A 2 mm sheet cover closes the end of a machine's bridge, and its sloping lower skirt needs a fixing to the column below. The column's flat steel top is the datum. The skirt's inner face crosses the level of that top 26 mm outside the column's edge and rises outward at 47 degrees. Two M4 x 8 button screws go in from outside, 88 mm apart and 20 mm up the slope from that crossing. There is no room for a nut behind, and the only load is the cover's vibration. Two are used on each machine, which makes 240 a year.

This is a bent tab. One leg lies on the column's top and is welded there; the other follows the skirt's inner face, so the screws pull sheet flat against metal and don't dent it.

The load is small, and the thread decides the thickness. With no room for nuts, the M4 holes are tapped in the tab itself, and 4 mm of S235 gives nearly six turns at 0.7 mm pitch.

The flat leg is 60 mm long to the bend's sharp corner. Of this, 26 mm bridges the gap outside the column's edge and 34 mm lies on the top for welding. The sloping leg is 30 mm long, which leaves 10 mm beyond the screws. The width is 108 mm, again 10 mm past each screw. It is laser-cut with both holes and bent once, by 47 degrees at 4 mm inside radius.

The part in CadQuery (millimetres):

```python
"""Skirt lug.

z is up and y points outward, both as on the machine: the top of the column (the riser) lies at z = 1550 and its outer edge at y = 2240.
x is measured from the lug's own middle.
"""

import math
import cadquery as cq

REAR = cq.Vector(1, 0, 0)
SKIN = 2  # covers: thickness
END_T = 10
POST_L = 100
RISER_Z = (596, 1530)
DECK_T = 20
BRIDGE_HALF = 2180
CAP = [(705, 1573), (705, 2008), (1020, 2128), (1102, 2128), (1102, 1573)]
CAP_Y = BRIDGE_HALF + END_T + POST_L + SKIN
CAP_HEM = (770, 2246, 1525)
SKIRT_SCREW_XS, SKIRT_LUG = (885, 973), (4, 30, 10)  # lug: thickness, rise along the skirt, screws from its end


def skirt_slope():
    """Where the skirt's inner face crosses the riser's top, the way up it, and the way into it."""
    low, high = cq.Vector(0, *CAP_HEM[1:]), cq.Vector(0, CAP_Y - SKIN, CAP[0][1])
    along = (high - low).normalized()
    inward, level = REAR.cross(along), RISER_Z[1] + DECK_T
    return low + inward * SKIN + along * ((level - low.z - inward.z * SKIN) / along.z), along, inward


def make_skirt_lug():  # about its middle in x
    (t, rise, end), (root, along, inward) = SKIRT_LUG, skirt_slope()
    middle, tip = sum(SKIRT_SCREW_XS) / 2, root + along * rise
    half = SKIRT_SCREW_XS[1] - middle + end
    top = tip + inward * t
    inner = root + cq.Vector(0, -t * math.tan(math.atan2(along.z, along.y) / 2), t)
    lug = (
        cq.Workplane("YZ")
        .polyline([
            (root.y - 60, root.z),
            (root.y, root.z),
            (tip.y, tip.z),
            (top.y, top.z),
            (inner.y, inner.z),
            (root.y - 60, root.z + t),
        ])
        .close()
        .extrude(half, both=True)
    )
    # the bend: inner radius t, outer radius 2 t
    lug = lug.edges("|X").edges(cq.selectors.NearestToPointSelector(root.toTuple())).fillet(2 * t)
    lug = lug.edges("|X").edges(cq.selectors.NearestToPointSelector(inner.toTuple())).fillet(t)

    screws = (
        cq.Workplane(cq.Plane(root + along * (rise - end) - inward * SKIN, REAR, inward))
        .pushPoints([(x - middle, 0) for x in SKIRT_SCREW_XS])
        .circle(4 / 2)
        .extrude(2 * SKIN + t)
    )
    return lug.cut(screws)


result = make_skirt_lug()
```
